Each foot of a tabletop toy robot is open underneath, and this part closes it and carries the rubber pads. Datum: table level at the middle of the foot, y along the foot, mm.

- Opening: an ellipse 58 × 80, long way along y, in a floor whose underside rises from 1.0 above the table at the middle to 1.4 at the ends. Its inner face rises from z 3.2 at the middle to 3.6 at the ends.
- The foot is in two halves that part at y = 0; the piece is laid in before they close.
- Inside, four stops hold it down at x ±9, from y ±34 outward, with their undersides at z 5.3.
- Two pads, 14 across and 1.5 thick, at y ±29, stand on the table.
- Load: half of a 4 N robot plus half of a 110 N push on its head, 57 N in all.
- Quantity: 100,000 a year.

The two halves of the foot can trap this plate, so it needs no screws. It drops into the opening with 0.15 mm of play all round, 0.2 mm at its underside, and a flange that reaches 2.6 mm beyond the opening all round keeps it from falling out. The flange's underside, at 3.7 mm, clears the floor inside by 0.5 mm at the middle and about 0.1 mm at the ends, where it comes to rest when the robot is lifted. The table pushes the plate upward, so the flange's top, at 5.2 mm, bears on the four stops with about 14 N each.

It is injection moulded in ABS as a shallow tray with a 1.8 mm floor. One rib along it and two across, each 1.2 mm thick at the floor, carry the load from the pads to the flange without a thick section that would sink. Straight sides would drag in the mould, so the rim, the flange's edge, the tray's walls and the ribs have 1° of draft. The mould parts at the flange's underside: from there the rim narrows downward and the flange's edge upward, while the tray widens upward and the ribs thin upward. That takes less than 0.05 mm a side.

Each pad sits in a recess 14.4 mm across and 0.4 mm deep, which locates it and guards its edge from a child's fingernail. The underside stays 1.1 mm off the table, so only rubber touches.

CAD program (FreeCAD, mm):

```python
"""Sole."""

import math

import FreeCAD as App
import Part
from FreeCAD import Vector

RIB = 1.2
SOLE_X, SOLE_Y, SOLE_LAP = 29, 40, 2.6  # the opening under each foot
SOLE_Z, SOLE_FLOOR, SOLE_FLANGE_Z, SOLE_TOP, SOLE_CHAMFER = 1.1, 1.8, 3.7, 5.2, 0.4
PAD_D, PAD_T, PAD_Y = 14, 1.5, 29
DRAFT, SLOPE = 1, 0.0175  # degrees, and their tangent

x, y = SOLE_X - 0.15, SOLE_Y - 0.15
inside = SOLE_Z + SOLE_FLOOR


def ellipse(rx, ry, z):
    """A level ellipse about the z axis, its long radius along y."""
    curve = Part.Ellipse(Vector(0, ry, z), Vector(-rx, 0, z), Vector(0, 0, z))
    return Part.Wire([curve.toShape()])


def rib(length):
    """A rib along y, standing on the floor and thinning upward."""
    low = RIB / 2
    high = low - SOLE_TOP * math.tan(math.radians(DRAFT))
    top = inside + SOLE_TOP
    profile = Part.makePolygon([
        Vector(-low, -length / 2, inside),
        Vector(low, -length / 2, inside),
        Vector(high, -length / 2, top),
        Vector(-high, -length / 2, top),
        Vector(-low, -length / 2, inside),
    ])
    return Part.Face(profile).extrude(Vector(0, length, 0))


# what is cut from the sole: it widens upward, and the ribs left in it thin upward
sections = []
for z, more in ((inside, 0), (SOLE_TOP + 1, SLOPE * (SOLE_TOP + 1 - inside))):
    sections.append(ellipse(x - SOLE_FLOOR + more, y - SOLE_FLOOR + more, z))
tray = Part.makeLoft(sections, True, True)
tray = tray.cut(rib(2 * y))
cross_rib = rib(2 * x).rotated(Vector(0, 0, 0), Vector(0, 0, 1), 90)
for side in (-1, 1):
    tray = tray.cut(cross_rib.translated(Vector(0, side * y * 0.9 / 2, 0)))

# the mould parts at the flange's underside: the rim narrows downward from there, the flange's edge upward
sections = []
for z, less in ((SOLE_Z, SLOPE * (SOLE_FLANGE_Z - SOLE_Z)), (SOLE_FLANGE_Z, 0)):
    sections.append(ellipse(x - less, y - less, z))
rim = Part.makeLoft(sections, True, True)

lean = SLOPE * (SOLE_TOP - SOLE_CHAMFER - SOLE_FLANGE_Z)
sections = []
for z, less in ((SOLE_FLANGE_Z, 0), (SOLE_TOP - SOLE_CHAMFER, lean), (SOLE_TOP, lean + SOLE_CHAMFER)):
    sections.append(ellipse(SOLE_X + SOLE_LAP - less, SOLE_Y + SOLE_LAP - less, z))
flange = Part.makeLoft(sections, True, True)

sole = rim.fuse(flange).cut(tray)
for pad_y in (-PAD_Y, PAD_Y):
    sole = sole.cut(Part.makeCylinder(PAD_D / 2 + 0.2, PAD_T, Vector(0, pad_y, 0)))

result = sole
Part.show(result)
```
